The rotor and rollers of a hydraulic wheel motor need a flat wall to slide on that also closes their oil chambers at up to 190 bar. On one side lies the 128 mm gear ring, whose rotor circles 3 mm off the axis 360 times a minute, with a 136 mm housing skirt round it; on the other lies a 136 mm steel cover, and both neighbours carry an O-ring 118 x 2 in their own faces. Seven M10 screws pass on a 102 mm circle, the first at the top, and round the third and sixth run 13 mm dowel sleeves, 28 mm long, that must enter ring and cover by 6.5 mm each. Oil is filled through the middle, where a loose ring of 22 mm bore rides with the rotor; 1,200 a year.

Sliding under pressure asks for a hard, flat face, so the plate is turned from 16MnCr5, drilled, case hardened and ground. Both faces are plain, as the O-rings lie in the neighbours, and so can be ground right across.

The thickness is 15 mm: with 6.5 mm in each neighbour it takes up the 28 mm sleeve exactly. The cover behind it backs it over almost its whole face.

At 136 mm across it is flush with skirt and cover, and covers both O-rings. Its outer edges have 1.5 mm chamfers.

Five screw holes are 10.5 mm. The third and sixth are 13 mm right through, for the sleeves, which line the plate up with ring and cover.

The filling hole is 8 mm. With the rotor 3 mm off centre and 0.3 mm of play its edge is 7.3 mm from the loose ring's centre, inside that ring's 11 mm radius, so it stays open.

The model, in CadQuery:

```python
"""Wear plate."""

import math
import cadquery as cq

BARREL_D = 136
SEAM = 1.5
WEAR_L = 15
TIE_R = 51
TIE_HOLE = 10.5
SLEEVE_D = 13
FILL_HOLE = 8
ROLLERS = 7
CHAMBERS = [90 + k * 360 / ROLLERS for k in range(ROLLERS)]  # angles of the chambers and the screws
SLEEVES = CHAMBERS[2::3]


def polar(r, angle):
    return r * math.cos(math.radians(angle)), r * math.sin(math.radians(angle))


plate = (
    cq.Workplane("XY")
    .circle(BARREL_D / 2)
    .extrude(WEAR_L)
    .faces("<Z or >Z")
    .edges()
    .chamfer(SEAM)
    .faces(">Z")
    .workplane(origin=(0, 0, 0))
    .hole(FILL_HOLE)
    # For the cover screws; two are opened for the sleeves
    .pushPoints([polar(TIE_R, angle) for angle in CHAMBERS])
    .hole(TIE_HOLE)
    .pushPoints([polar(TIE_R, angle) for angle in SLEEVES])
    .hole(SLEEVE_D)
)

result = plate
```
